This is the free wheel at the front of a rubber track, 240 a year. It turns the track round at a radius of 85 mm on the track's inner face.

The track has a row of steel-cored guide horns on each side of the wheel. They are 26 mm apart and stand 22 mm inward from that face. The wheel must run between them.

It turns on two 6205 bearings, 25 x 52 x 15 mm, on a fixed axle. Measured from the wheel's middle, they lie from 7 to 22 mm on each side, with a 52 mm lip seal, 7 mm wide, outside each. The fork's arms are 64.8 mm apart while the wheel goes in; the axle's screws then draw them in to 64 mm, onto the collars that clamp the bearings.

A stone in the track can raise its pull to 7.1 kN in both runs, which presses 12.4 kN on the rim. Speed is low, about 230 rpm. Expect mud, grit and kerb strikes.

The rim has to be narrow for the horns while the hub must be wide for bearings and seals. That stepped round shape suits a sand casting, and ductile iron stands kerb strikes better than grey iron.

The rim is 170 mm in diameter and 22 mm wide, leaving 2 mm to the horns on each side. It is 16 mm deep at its edges. A 12 mm web joins it to a 72 mm hub. Across the hub the web offers 12 x 72 = 864 mm², so 12.4 kN makes about 14 MPa. The horns' tips reach in to a radius of 63 mm, well outside the hub.

The hub is 60 mm long and clears the fork by 2 mm a side once the arms are drawn in. Its bore runs straight through at bearing size, so both seats can be cut in one holding. Circlip grooves, 55 mm across, stop the bearings 7 mm from the middle. The outer rings turn with the wheel, hence a bore 0.02 mm under 52 mm. Cast corners have 4 mm radii.

The part in FreeCAD (millimetres):

```python
"""Idler. Its rim runs on the track's cores, between the horns."""

import FreeCAD as App
import Part
from FreeCAD import Vector

ENDS = (-1, 1)
LEAD_IN = 0.8
WRAP_R = 85
IDLER_HALF, IDLER_HUB_R, IDLER_WEB, IDLER_RIM = 11, 36, 12, 16
IDLER_HUB = dict(outside=52, width=15, seat=22, half=30, groove_d=55, groove_w=2.15)  # bearings 6205, circlips DIN 472
BEARING_GRIP = 0.02


def lathe_section(profile):
    """Half section (r, z) of a round piece."""
    points = [Vector(r, 0, z) for r, z in profile]
    return Part.Face(Part.makePolygon(points + points[:1]))


def both_halves(half):
    """A profile that is drawn for z >= 0, and its mirror image."""
    return half + [(r, -z) for r, z in half[::-1]]


def bearing_bore(hub):
    """One half of a wheel's through bore, from the groove to the mouth. The bearing stops on the circlip, and the seal on the bearing."""
    r, groove, stop = (hub["outside"] - BEARING_GRIP) / 2, hub["groove_d"] / 2, hub["seat"] - hub["width"]
    return [(r, stop - hub["groove_w"]), (groove, stop - hub["groove_w"]), (groove, stop), (r, stop), (r, hub["half"] - LEAD_IN), (r + LEAD_IN, hub["half"])]


ROLLER_EDGE, CAST_FILLET = 1.5, 4
IDLER_DISH = [(IDLER_HUB_R - 1, IDLER_HUB["half"]), (IDLER_HUB_R, IDLER_WEB / 2), (WRAP_R - IDLER_RIM - 6, IDLER_WEB / 2), (WRAP_R - IDLER_RIM, IDLER_HALF)]
IDLER_FILLETS = [Vector(r, 0, e * z) for e in ENDS for r, z in IDLER_DISH[1:3]]

tread = [(WRAP_R - ROLLER_EDGE, IDLER_HALF), (WRAP_R, IDLER_HALF - ROLLER_EDGE)]
section = lathe_section(both_halves(bearing_bore(IDLER_HUB) + IDLER_DISH + tread))
idler = section.revolve(Vector(0, 0, 0), Vector(0, 0, 1), 360)
corners = [
    e for e in idler.Edges
    if isinstance(e.Curve, Part.Circle)
    and any(Vector(e.Curve.Radius, 0, e.Curve.Center.z).distanceToPoint(p) < 1e-3 for p in IDLER_FILLETS)
]
idler = idler.makeFillet(CAST_FILLET, corners)

result = idler
Part.show(result)
```
